A servo reads its angle from a potentiometer under the output gear. Design the coupling between the two: any lash here shows up as error in the output.

z = 0 is the gear's underside, mm.

- Gear: Ø3.0 bore, brass. The coupling is pressed in from below, up to a shaft end at z = 4.0.
- Stop pin: Ø1.2, radial along +x at z = 3.2, its inner end 0.9 from the axis. It is already in place and can key the coupling.
- Potentiometer shaft: hardened steel, Ø1.4, tip at z = 3.65. Above z = 1.85 it has a flat on the +x side, 1.1 across the D.
- Below, a steel gear's end face, Ø2.08 with a Ø1.43 bore, turns at z = −0.05 relative to the coupling.

The coupling passes a 60 N push down to that face, and up to 90 N sideways to the potentiometer shaft. The gear must go onto the shaft by hand press. We need 100,000 a year.

Acetal slides well on steel and springs enough to grip a shaft, so this is a small acetal moulding.

The lower half does the supporting. It is 0.03 mm tight in the gear, and its round bore is moulded at 1.44 mm so that the press fit closes it to a sliding fit on the shaft. Side load there is 90 / (1.4 × 1.75) = 37 MPa, counting only the length below the shaft's flat. The lower face takes the 60 N push on about 1.5 mm², or 40 MPa.

The upper half does the gripping. Its hole is a D whose flat is 0.03 mm tight on the shaft's, which removes the lash. The outside is relieved to 2.95 mm there, so the wall can spring as the shaft enters. A cone leads from the round bore into the D.

A 1.2 mm slot on +x fits over the stop pin and sets the angle. Below it a groove 0.4 mm deep holds the gate, so its scar can't scrape the gear's bore.

The model, in OpenSCAD:

```openscad
// Drive insert, the coupling between output gear and potentiometer. It seats on the shaft end in the gear's bore and runs on the end face of the steel gear below, which takes a push on the output.

$fn = 96;
eps = 0.01;

CAP_H = 5.5;
MIDDLE_H = 11;
LOWER_SEAM = CAP_H;
UPPER_SEAM = LOWER_SEAM + MIDDLE_H;
FIT = 0.05;  // gap at the stop pin's inner end, and flare of the round bore's mouth
GRIP = 0.03;
FLAT_GRIP = 0.03;
PUSH_PLAY = 0.01;  // of the potentiometer's shaft in the round bore, once the press fit has closed it
LEAD_IN = 0.3;
SPIGOT_H = 0.5;
DECK_TOP = UPPER_SEAM + SPIGOT_H;
FACE_A = 0.7;
FACE_B = 0.8;
FACE_C = 1.1;
FACE_OUT = 2.5;
WHEEL_GAP = 0.35;
END_PLAY = 0.05;
BREAK = 0.1;
WELL_DEPTH = 0.4;
THRUST_H = 0.15;
WELL_FLOOR = DECK_TOP - WELL_DEPTH;
Z_A = WELL_FLOOR + THRUST_H + END_PLAY;
Z_B = Z_A + FACE_A + WHEEL_GAP;
Z_C = Z_B + FACE_B + WHEEL_GAP;
Z_OUT = Z_C + FACE_C + WHEEL_GAP;
STOP_PIN_D = 1.2;
STOP_PIN_L = 4;
STOP_PIN_REACH = 4.9;
STOP_PIN_Z = Z_OUT + FACE_OUT + BREAK + STOP_PIN_D / 2;
OUTPUT_BORE = 3;
INSERT_L = 4;
PILOT_L = 2.2;
INSERT_RELIEF = 0.05;
GATE_GROOVE = 0.4;
POT_SHAFT_D = 1.4;
POT_FLAT = 1.1;

seat = (OUTPUT_BORE + GRIP) / 2;
neck = (OUTPUT_BORE - INSERT_RELIEF) / 2;
pilot = (POT_SHAFT_D + PUSH_PLAY + GRIP) / 2;

// It is tight in the gear along the pilot only; round the D hole its wall is free to spring
module body() {
    rotate_extrude()
        polygon([
            [0, 0], [seat, 0], [seat, PILOT_L - LEAD_IN], [neck, PILOT_L],
            [neck, INSERT_L - LEAD_IN], [neck - LEAD_IN, INSERT_L], [0, INSERT_L]
        ]);
}

// The short D hole grips the flat of the potentiometer's shaft without lash, and slides at about 30 N
module d_hole() {
    translate([0, 0, -eps])
        linear_extrude(INSERT_L + 2 * eps)
            intersection() {
                circle(d = POT_SHAFT_D);
                translate([POT_FLAT - POT_SHAFT_D / 2 - FLAT_GRIP - 2 * POT_SHAFT_D, -POT_SHAFT_D])
                    square(2 * POT_SHAFT_D);
            }
}

// The round pilot steadies the gear on that shaft; it is moulded larger by the grip that closes it as it is pressed in
module pilot_bore() {
    rotate_extrude()
        polygon([
            [0, -eps], [pilot + FIT, -eps], [pilot + FIT, 0], [pilot, BREAK],
            [pilot, PILOT_L], [0, PILOT_L + pilot]
        ]);
}

difference() {
    body();
    d_hole();
    pilot_bore();
    // The slot takes the stop pin, so that the middle of the track lies midway between the stops
    translate([STOP_PIN_REACH - STOP_PIN_L - FIT, -STOP_PIN_D / 2, STOP_PIN_Z - Z_OUT - STOP_PIN_D / 2 - BREAK])
        cube([OUTPUT_BORE, STOP_PIN_D, INSERT_L]);
    // Below the slot a groove keeps the gate's scar clear of the gear's bore
    translate([seat - GATE_GROOVE, -STOP_PIN_D / 2, -eps])
        cube([OUTPUT_BORE, STOP_PIN_D, INSERT_L + 2 * eps]);
}
```
